This part closes a toy robot's right leg on the side toward the body.

- Datum: hip axis at the leg's seam. Places are (back, up); depths run inward from the seam.
- Outer half: two screw bosses of 4.6 mm at (2.7, -38.2) and (33.3, -33.4), ending 6.4 and 2.8 mm deep. The 2.3 x 8 screws come from the inner side.
- Hip sleeve of the outer half: up to 7.4 mm across at (0, 0), crossing inward.
- Body: a fixed 7 mm stub at (25.5, 0) also crosses inward, while the leg rocks 10 degrees each way about the hip. The torso's side wall stands 6.2 mm deep.
- Crank: a 5.6 mm pin crosses at (13.5, 0) and slides 2.35 mm each way along the leg's (back) axis, 4.7 mm in all. A hood of the outer half surrounds it, 5.6 mm deep, from 5.8 to 21.2 mm back; its front wall hangs 3.9 mm below the hip axis, its rear wall 6.6 mm.
- Brake pivot: a 3.3 mm pin from the outer half ends 1.2 mm deep at (13.5, -23.5); it carries 10 N.
- Shoe: 4.05 mm bore at (0, -47).
- Ankle cap: 23.6 mm disc, 19 mm spigot, at (22, -54.4).
- Yearly volume 200,000.

What passes the hip decides the upper edge. The sleeve needs 3.7 mm below its axis, so the front of the edge lies 4.2 mm down. The stub moves 25.5 x sin 10 = 4.4 mm against the leg and has 3.5 mm radius, 7.9 mm together, so the rear lies 8.4 mm down. Both keep about half a millimetre. Between them the edge steps down clear of the crank pin's hood.

Below that edge the thigh is hollowed on the outside to clear the torso's wall. The inside steps with it, so the wall stays near 1.6 mm.

- Two 7 mm bosses have sockets for the outer half's spigots and wells for the screw heads, so the screws show only between the legs.
- A small boss caps the brake pivot's tip. The pin is then held at both ends.
- A hollow ankle pin of about 3.8 mm carries the inner side of the shoe.
- The ankle cap has its own round seat.

It is white ABS, injection moulded and parted at the seam.

The model, in FreeCAD:

```python
"""Right leg inner. Heights count from the floor: the hip axis lies at y -14.5, z 75, and the seam at x 0.
+y runs back and, in the finished part, +x toward the body. The code shapes the left leg's half and mirrors it at the end."""

import math
import FreeCAD as App
import Part
from FreeCAD import Vector

FRONT = 1
REAR = INNER = -1
WALL, DRAFT = 1.6, 0.6
RELIEF = 0.55
PASS_D, SINK_D = 2.5, 4.8
PILOT_BOSS_D, SINK_BOSS_D = 4.6, 7.0
SPIGOT, SEAT = 0.8, 2.4  # from where two bosses meet to the spigot's tip and to the screw's head
HIP_Y, HIP_Z, ANKLE_Z = -14.5, 75, 28
THIGH = [(58, -9, 12, 9, 2, 2.3), (61, -13.4, 16, 12, 2, 2.4), (65, -17, 18.4, 13.6, 2, 2.5), (71, -19.4, 20, 14.1, 2, 2.5), (77, -18.6, 19.6, 12.8, 2, 2.5), (82, -13.6, 17.2, 9.2, 2, 2.4),
         (85.2, -7.5, 12.6, 5, 2, 2.1), (86.2, -2.5, 7.5, 2.5, 2, 2)]
KNEE = [(47, -12, 15.6, 11.8, 2, 2.6), (51, -13.2, 17, 13.3, 2, 2.6), (55.5, -13.4, 17.4, 13.9, 2, 2.6), (60, -12.6, 16.4, 12.9, 2, 2.6), (64, -10.6, 14, 11, 2, 2.6)]
SHIN = [(4, -22, 34, 24, 3, 3.6), (12, -22, 33.6, 24.3, 2.8, 3.6), (22, -21.4, 32, 23.8, 2.4, 3.4), (32, -19.6, 28.4, 21.8, 2.2, 3.1), (42, -16.4, 23.6, 17.8, 2, 2.9), (49.5, -13.2, 17.8, 13.5, 2, 2.6),
        (53, -11, 14, 10.6, 2, 2.6)]
SKIRT = [[(-30, 26.4), (-21, 25.8)], [(-21, 25.8), (-9.8, 20), (-4.2, 8.6)], [(-4.2, 8.6), (-3, 6.9), (-0.8, 6.3)], [(16, 6.3), (21.4, 9.6), (24.4, 17)], [(25.4, 24), (40, 24)], [(40, -3), (-30, -3)]]
HEEL_ARCH = [[(21, 0), (-21, 0)], [(-20.8, 17), (0, 35.6), (20.8, 17)]]
INSTEP = (10.6, 29.4)
KNEE_PLATE = [(-4.5, 51.5), (5, 51.5), (4.2, 57.3), (-3.7, 57.3)]
LEG_SCREWS = [((-11.8, 36.8), -5.6), ((18.8, 41.6), -2)]
CAP_AT, CAP_D, CAP_SEAT, CAP_TILT, CAP_SPIGOT_D, CAP_BACK = (7.5, 20.6), 23.6, 23.6, 5, 19, 21
ANKLE_PIN_D, TOWER_HALF = 4, 5.4
BRAKE_PIN_D = 3.4
BRAKE_AT = (-1, 51.5)


def sin(degrees):
    return math.sin(math.radians(degrees))


def cos(degrees):
    return math.cos(math.radians(degrees))


def face(u, v, w):
    """A point drawn in (x, z) with depth forward."""
    return Vector(u, -w, v)


def flank(u, v, w):
    """A point drawn in (y, z) with depth to the left."""
    return Vector(w, u, v)


def lean(length):
    """What the draft takes off a face of that length."""
    return abs(length) * math.tan(math.radians(DRAFT))


def closed(runs):
    """The lines and arcs of a closed outline. A run of three points is an arc, any other is straight."""
    pieces, last = [], runs[-1][-1]
    for run in runs:
        if math.dist(last, run[0]) > 1e-6:
            pieces.append([last, run[0]])
        pieces += [run] if len(run) == 3 else [[a, b] for a, b in zip(run, run[1:])]
        last = run[-1]
    return pieces


def make_edge(points):
    return (Part.Arc(*points) if len(points) == 3 else Part.LineSegment(*points)).toShape()


def figure(runs, plane, w):
    """The closed outline as a wire at depth w."""
    return Part.Wire([make_edge([plane(u, v, w) for u, v in piece]) for piece in closed(runs)])


def polygon(points):
    return [[p] for p in points]


def grown(runs, by):
    """The same outline of lines and arcs, that much larger all round."""
    pieces = closed(runs)
    edges = [make_edge([Vector(u, v, 0) for u, v in piece]) for piece in pieces]
    marks = [piece[0] for piece in pieces]
    way = by * math.copysign(1, sum(a[0] * b[1] - a[1] * b[0] for a, b in zip(marks, marks[1:] + marks[:1])))

    def out(edge, t):
        return edge.tangentAt(t).cross(Vector(0, 0, 1))

    corners = []
    for before, e in zip([edges[-1], *edges], edges):
        m, n = out(before, before.LastParameter), out(e, e.FirstParameter)
        corners.append(e.valueAt(e.FirstParameter) + (m + n) * (way / (1 + m.dot(n))))
    larger = []
    for piece, e, a, b in zip(pieces, edges, corners, corners[1:] + corners[:1]):
        middle = (e.FirstParameter + e.LastParameter) / 2
        points = [a, e.valueAt(middle) + out(e, middle) * way, b] if len(piece) == 3 else [a, b]
        larger.append([(p.x, p.y) for p in points])
    return larger


def prism(runs, plane, w0, w1):
    return Part.Face(figure(runs, plane, w0)).extrude(plane(0, 0, w1 - w0))


def drafted(runs, plane, w0, w1):
    """The outline at depth w0, drawn to w1 and widened by the draft."""
    near = figure(grown(runs, 0), plane, w0)
    far = figure(grown(runs, lean(w1 - w0)), plane, w1)
    return Part.makeLoft([near, far], True, True)


def funnel(at, w0, w1, d0, d1):
    return Part.makeCone(d0 / 2, d1 / 2, abs(w1 - w0), flank(*at, w0), Vector(math.copysign(1, w1 - w0), 0, 0))


def post(at, w0, w1, d, way=1):
    """A round post of diameter d at depth w0; way 1 widens it by the draft, -1 narrows it, 0 gives a plain cylinder."""
    if way == 0:
        return Part.makeCylinder(d / 2, abs(w1 - w0), flank(*at, w0), Vector(math.copysign(1, w1 - w0), 0, 0))
    return funnel(at, w0, w1, d, d + 2 * way * lean(w1 - w0))


def faired(rows, count=160):
    """Rows at even steps along smooth curves that pass through the given ones without overshoot."""
    steps = [math.hypot(b[0] - a[0], max(abs(v - u) for u, v in zip(a[1:4], b[1:4]))) for a, b in zip(rows, rows[1:])]
    rates = [[(v - u) / h for u, v in zip(a, b)] for a, b, h in zip(rows, rows[1:], steps)]
    slopes = [rates[0], *([2 * p * q / (p + q) if p * q > 0 else 0 for p, q in zip(a, b)] for a, b in zip(rates, rates[1:])), rates[-1]]
    out = []
    for i in range(count):
        s, k = i * sum(steps) / (count - 1), 0
        while k < len(steps) - 1 and s > steps[k]:
            s, k = s - steps[k], k + 1
        t, h = s / steps[k], steps[k]
        out.append([(1 + 2 * t) * (1 - t) ** 2 * a + t * (1 - t) ** 2 * h * p + t * t * (3 - 2 * t) * b + t * t * (t - 1) * h * q
                    for a, b, p, q in zip(rows[k], rows[k + 1], slopes[k], slopes[k + 1])])
    return out


def sunk(rows, wall):
    """The same rows that far under the surface."""
    def profile(i, way):
        line = []
        for k, row in enumerate(rows):
            a, b = rows[max(k - 1, 0)], rows[min(k + 1, len(rows) - 1)]
            dz, du = b[0] - a[0], way * (b[i] - a[i])
            line.append((row[0] + wall * du / math.hypot(dz, du), way * row[i] - wall * dz / math.hypot(dz, du)))
        spans = list(zip(line, line[1:]))
        near = lambda z: min(line, key=lambda p: abs(p[0] - z))[1]
        return lambda z: way * min((a[1] + (b[1] - a[1]) * (z - a[0]) / (b[0] - a[0]) for a, b in spans if a[0] <= z < b[0]), default=near(z))

    sides, low, high = [profile(1, -1), profile(2, 1), profile(3, 1)], rows[0][0], rows[-1][0]
    heights = [low + wall + (row[0] - low) * (1 - 2 * wall / (high - low)) for row in rows]
    return [[z, *(side(z) for side in sides), *min(rows, key=lambda row: abs(row[0] - z))[4:]] for z in heights]


def summed(steps):
    """The running total of the steps, from 0."""
    run = [0]
    for step in steps:
        run.append(run[-1] + step)
    return run


def spaced(table, run, count):
    """That many entries of a table, at even steps of run."""
    out, k = [], 0
    for i in range(count):
        s = run[-1] * i / (count - 1)
        while k < len(run) - 2 and run[k + 1] < s:
            k += 1
        t = (s - run[k]) / (run[k + 1] - run[k])
        out.append([u + (v - u) * t for u, v in zip(table[k], table[k + 1])])
    return out


def spline(points, start, end):
    """A cubic curve that passes the points at parameters 0, 1, 2 and so on, with those derivatives at its ends."""
    second, last_but_one = points[0] + start * (1 / 3), points[-1] - end * (1 / 3)
    sums = [p * 6 for p in points[1:-1]]
    sums[0] = sums[0] - second * 1.5
    sums[-1] = sums[-1] - last_but_one * 1.5
    count = len(sums)
    pivots = [3.5] + [4.0] * (count - 2) + [3.5]
    for k in range(1, count):
        sums[k] = sums[k] - sums[k - 1] * (1 / pivots[k - 1])
        pivots[k] -= 1 / pivots[k - 1]
    poles = [sums[-1] * (1 / pivots[-1])]
    for k in reversed(range(count - 1)):
        poles.append((sums[k] - poles[-1]) * (1 / pivots[k]))
    curve = Part.BSplineCurve()
    curve.buildFromPolesMultsKnots([points[0], second, *poles[::-1], last_but_one, points[-1]],
                                   [4] + [1] * count + [4], [float(k) for k in range(len(points))], False, 3)
    return curve.toShape()


def lofted(rows, side, wall=0.0, past=0.0):
    """Half of a sculpted body, on the inner side of the seam, lofted upward through its rows with draft on flanks and ends.
    With wall it lies that far under the skin; past lets it reach over the parting."""
    table = faired(rows)
    table = sunk(table, wall) if wall else table
    run = summed(math.hypot(b[0] - a[0], max(abs(v - u) for u, v in zip(a[1:4], b[1:4]))) for a, b in zip(table, table[1:]))
    sections = []
    for z, u0, u1, depth, n0, n1 in spaced(table, run, min(max(round(run[-1] / 4), 9), 26)):
        tilt = 0.015 * (2 * (z - rows[0][0]) / (rows[-1][0] - rows[0][0]) - 1)
        rises = [(sin(t) ** power * (depth + 1) if 0 < t < 180 else 0, math.copysign(abs(cos(t)) ** power, cos(t))) for t in range(181) for power in [2 / (n1 if t < 90 else n0)]]
        fine = [((u0 + u1) / 2 + ((u1 - u0) / 2 - 0.02 * w) * c, z - tilt * (w - 1), side * (w - 1)) for w, c in rises]
        along = summed(math.dist(a, b) for a, b in zip(fine, fine[1:]))
        points = [flank(*p) for p in spaced(fine, along, 15)]
        start, end = [flank(-0.03, -way * tilt, way * side) * (along[-1] / 14) for way in (1, -1)]
        sections.append(Part.Wire([spline(points, start, end), make_edge([points[-1], points[0]])]))
    half_space = Part.makeBox(120 + past, 300, 330, Vector(-120, -150, -50))
    return Part.makeLoft(sections, True, False, False, 8).common(half_space).Solids[0]


def sink_boss(at, meet, way, reach=45):
    return post(at, meet, way * reach, SINK_BOSS_D)


def screw_hole(at, meet, way, reach=45):
    """Socket for the spigot, passage, and the well that takes the head."""
    socket = funnel(at, meet, meet + way * (SPIGOT + 0.05), PILOT_BOSS_D + 0.4, PILOT_BOSS_D + 0.15)
    return socket.fuse([post(at, meet, meet + way * SEAT, PASS_D, 0), post(at, meet + way * SEAT, way * reach, SINK_D)])


def emboss(runs, plane, side, crest, start=0):
    """What stands on the skin inside that outline, up to the body crest."""
    return prism(runs, plane, side * start, side * 80).common(crest).Solids


def leg_form(side, wall=0.0, past=0.0):
    shin, knee, thigh = [lofted(rows, side, wall, past) for rows in (SHIN, KNEE, THIGH)]
    return shin.fuse([knee, thigh])


def skirt_cut(side):
    return drafted(SKIRT, flank, -side, side * 30)


def leg_openings(side):
    """The notch over the instep and the arch over the heel."""
    wide, high = INSTEP
    notch = polygon([(-side, 15), (side * (wide + 0.6), 15), (side * wide, high - 0.15), (-side, high)])
    return [prism(notch, face, 17, 30), prism(HEEL_ARCH, face, -8, -45)]


def thigh_top():
    """The inner half ends under the hip sleeve and the rear stub."""
    return drafted(polygon([(-30, HIP_Z - 4.2), (-9, HIP_Z - 4.2), (-3, 66.6), (30, 66.6), (30, 95), (-30, 95)]), flank, 1, -20)


def thigh_dimple(wall=0.0):
    """The hollow in which the inner half clears the belly, or with wall the pad behind it."""
    hollow = grown(polygon([(-5.2, 90), (-5.6, 56), (-17, 49.6), (-17, 90)]), wall)
    return Part.Face(figure(hollow, face, -30)).extrude(Vector(0, -60, 9))


def cap_room(side):
    return Part.makeCone((CAP_D + 0.3) / 2, (CAP_D + 2.3) / 2, 8, flank(*CAP_AT, side * CAP_SEAT), Vector(side * cos(CAP_TILT), 0, sin(CAP_TILT)))


def leg_shell(side):
    ankle = (HIP_Y, ANKLE_Z)
    leg = leg_form(side)
    guard = [[(0, INSTEP[1] - 3), (side * (INSTEP[0] + 0.9), INSTEP[1] - 3)], [(side * 9.6, 38), (side * 6.4, 42.6), (0, 44.4)]]
    plate = polygon([(0, 37.4), (side * 10.4, 37.5), (side * 9.6, 45.8), (0, 46)])
    leg = leg.fuse(emboss(guard, face, FRONT, lofted(SHIN, side, -0.5), 5) + emboss(plate, face, REAR, lofted(SHIN, side, -0.7), 5))
    pad = polygon([(0, 51.2), (side * 6, 51.4), (side * 7.4, 54), (side * 6, 57.6), (0, 57.8)])
    leg = leg.fuse(emboss(pad, face, FRONT, lofted(KNEE, side, -0.4), 5) + emboss(polygon(KNEE_PLATE), flank, side, lofted(KNEE, side, -RELIEF)))
    room = leg_form(side, WALL, 0.5).cut(thigh_dimple(WALL))
    leg = leg.cut([room, skirt_cut(side), *leg_openings(side)])
    # Seat of the ankle cap
    leg = leg.fuse(post(CAP_AT, side * CAP_BACK, side * 28, CAP_D - 0.8, 0))
    leg = leg.cut([cap_room(side), post(CAP_AT, side * 17, side * 30, CAP_SPIGOT_D, 0)])
    # Ankle pin, bosses, the brake lever's pin and its cap
    pin = post(ankle, side * 0.3, side * (TOWER_HALF + 1), ANKLE_PIN_D - 0.2).fuse(post(ankle, side * (TOWER_HALF + 0.2), side * 30, ANKLE_PIN_D + 1))
    fittings = [pin.cut(post(ankle, 0, side * 14, 1.8, -1)), *(sink_boss(at, meet, side) for at, meet in LEG_SCREWS)]
    fittings.append(post(BRAKE_AT, -0.1, -20, BRAKE_PIN_D + 2.4).cut(post(BRAKE_AT, 0, -11, BRAKE_PIN_D + 0.05, -1)))
    # Bosses are cut off where they leave the middle of the wall
    middle = leg_form(side, WALL / 2)
    leg = leg.fuse([solid for fitting in fittings for solid in fitting.common(middle).Solids])
    leg = leg.cut([thigh_top(), thigh_dimple(), *(screw_hole(at, meet, side) for at, meet in LEG_SCREWS)])
    return leg.removeSplitter()


result = leg_shell(INNER).mirror(Vector(0, 0, 0), Vector(1, 0, 0))
Part.show(result)
```
